Job: protect a laser sensor that watches a rack of magazines. It stands upright beside the place where people load by hand, so its upper edges get knocked, and things are set down on it.

- Sensor: an aluminium box 152 mm long, 42 mm deep and 95 mm high. Both long upper edges have 2 mm chamfers.
- Its top has two M4 threads, 9 mm deep, on the long centre line, 55 mm to each side of the middle.
- The laser looks out through the lower 70 mm of the front, which must stay clear.
- The part must come off from above without disturbing the sensor's alignment.
- It is wiped with cleaning alcohol, and gloves brush past it.
- Indoors. 120 a year.

Knocks land on the long upper edges, so the hood is a shallow channel that wraps the top and both long sides. It is cut by laser from 1.52 mm stainless steel 304 and folded twice. Stainless needs no paint that knocks would chip or alcohol would dull.

The legs reach 20 mm down, which leaves the lower 75 mm of the sensor free. Each stands 0.5 mm off the sensor's side, so a dent in the hood isn't passed on at once and the hood lifts off without scraping. The inside bend radius of 1.52 mm lies over the sensor's 2 mm chamfers, so the top sits flat.

The channel is 158 mm long and stands 3 mm past each end, so it meets a knock from the side first. Two 4.5 mm holes, 110 mm apart, take screws from above into the sensor's own threads. The sensor's mounting is never touched.

All edges of the blank are brushed to 0.3 mm before it is folded; they are only drawn square. Brushing alone would leave the legs' four lower corners square, and they stand 3 mm past the sensor, where they could tear a glove. So the laser cuts these corners to a radius of 3 mm.

The part in OpenSCAD (millimetres):

```openscad
// Sensor hood.

$fn = 96;

SHEET = 1.52;
CLEAR_M4 = 4.5;
HOOD = [152, 42];
HOOD_SCREWS = 110;
HOOD_HOLES = [-HOOD_SCREWS / 2, HOOD_SCREWS / 2];

LEG = 20;
LEG_ROUND = 3;
eps = 0.01;

length = HOOD[0] + 6;
y = HOOD[1] / 2 + SHEET + 0.5;

// An upright outline with rounded upper corners.
module arch(half_width, bottom, top, r) {
    hull() {
        for (side = [-1, 1])
            translate([side * (half_width - r), top - r])
                circle(r);
        translate([-half_width, bottom])
            square([2 * half_width, top - r - bottom]);
    }
}

// The section of the sheet, with an inside bend radius of SHEET.
module section() {
    difference() {
        arch(y, -LEG - eps, SHEET, 2 * SHEET);
        arch(y - SHEET, -LEG - 2 * eps, 0, SHEET);
    }
}

// The hood seen from the side.
module side_view() {
    hull() {
        for (side = [-1, 1])
            translate([side * (length / 2 - LEG_ROUND), -LEG + LEG_ROUND])
                circle(LEG_ROUND);
        translate([-length / 2, -LEG + LEG_ROUND])
            square([length, LEG - LEG_ROUND + SHEET + eps]);
    }
}

difference() {
    intersection() {
        rotate([90, 0, 90])
            linear_extrude(length + 2 * eps, center = true)
                section();
        // the legs' lower corners, which gloves brush past
        rotate([90, 0, 0])
            linear_extrude(2 * y + 2 * eps, center = true)
                side_view();
    }
    for (x = HOOD_HOLES)
        translate([x, 0, -eps])
            cylinder(d = CLEAR_M4, h = SHEET + 2 * eps);
}
```
